- Half of a fixed, level tail surface between a drone's two booms.
- Datum: the aircraft's centre plane, where the two halves meet, and the leading edge.
- A stub on the boom begins 325 mm out. It has a symmetrical section of 160 mm chord, 8.5 % thick, constant along the span.
- A carbon tube, 8 × 6 mm, runs through both halves into the stubs, 50 mm behind the leading edge.
- Air load: about 12 N on each half, up or down.
- The pusher propeller's wash passes over it.
- Left and right should be the same piece if possible: 60 a year.

Because section and chord are constant and symmetrical, one piece turned over serves both sides. That leaves a single part to print and stock.

- The tube carries the bending. With 25 N spread over 650 mm and its ends taken as hinged, it sees about 2 N m, or 59 MPa. The shell only holds the shape.
- So the shell is sintered PA12 with a 0.8 mm skin.
- End walls and two ribs, 1.4 mm thick, stand about 108 mm apart. They support the skin in the propeller's wash and rest on the tube.
- The bore is 8.3 mm, for glue. The section is 13.6 mm thick, so over 2 mm of each rib remains above and below it.
- Slots in front of and behind the tube lighten the ribs and let the powder out.
- Length is 0.15 mm short of 325 mm, for the glue line.

The part in CadQuery (millimetres):

```python
"""Tailplane, right half. x runs aft, with the leading edge at x = 1664; y runs outboard from the centre plane, z up from the middle of the section."""

import math
import cadquery as cq

SKIN = 0.8
RIB = 1.4
BOND = 0.15  # glue line, and play a side in printed bores
LEAD, TRAIL = 1664, 1824
THICK = 0.085  # thickness as a share of the chord
TAIL_SPAR = (8, 6)
TAILPLANE_HALF = 325
TAILPLANE_SPAR_X = 1714


def half_thick(x):
    """Half the thickness of a NACA four-digit section, with a trailing edge thick enough to print."""
    chord = TRAIL - LEAD
    f = max(x - LEAD, 0) / chord
    return 5 * THICK * chord * (0.2969 * math.sqrt(f) - 0.126 * f - 0.3516 * f ** 2 + 0.2843 * f ** 3 - 0.1015 * f ** 4) + 0.4 * f


def foil(s, wall=0.0):
    """The section at span s; with a wall, the room inside it."""
    chord = TRAIL - LEAD
    u0, u1 = (math.sqrt(2.5 / chord), math.sqrt(1 - 13 / chord)) if wall else (0, 1)
    sides = []
    for side in (1, -1):
        def point(u):
            x = LEAD + chord * u * u
            return x, side * half_thick(x)

        points = []
        for u in (u0 + (u1 - u0) * k / 12 for k in range(13)):
            (x, z), (xn, zn) = point(u), point(u + 1e-4)
            step = math.hypot(xn - x, zn - z)
            points.append((x + side * wall * (zn - z) / step, z - side * wall * (xn - x) / step))
        sides.append(points)
    top, bottom = sides
    knots = list(range(13))
    section = cq.Workplane("XZ", origin=(0, s, 0))
    if wall:
        section = section.moveTo(*bottom[0]).lineTo(*top[0])
    return (
        section.spline(top, parameters=knots)
        .lineTo(*bottom[-1])
        .spline(bottom, parameters=knots)
        .wire()
    )


def panel(s0, s1, wall=0.0):
    return foil(s0, wall).extrude(s0 - s1)


length, places = TAILPLANE_HALF - BOND, (108, 216)
ribs = (RIB / 2, *places, length - RIB / 2)

plane = panel(0, length)
for s0, s1 in zip(ribs, ribs[1:]):
    plane = plane.cut(panel(s0 + RIB / 2, s1 - RIB / 2, SKIN))

# Lightening slots through the ribs, which also let leads pass and the powder out.
for x0, x1 in (
    (TAILPLANE_SPAR_X - 36, TAILPLANE_SPAR_X - 10),
    (TAILPLANE_SPAR_X + 10, TAILPLANE_SPAR_X + 60),
):
    high = 1.15 * min(half_thick(x0), half_thick(x1))
    slot = (
        cq.Workplane("XY")
        .box(x1 - x0, 2 * TAILPLANE_HALF, high)
        .edges("|Y")
        .fillet(0.45 * high)
        .translate(((x0 + x1) / 2, 0, 0))
    )
    plane = plane.cut(slot)

spar_rod = (
    cq.Workplane("XZ", origin=(TAILPLANE_SPAR_X, -1, 0))
    .circle(TAIL_SPAR[0] / 2 + BOND)
    .extrude(-(length + 2))
)
plane = plane.cut(spar_rod)

result = plane
```
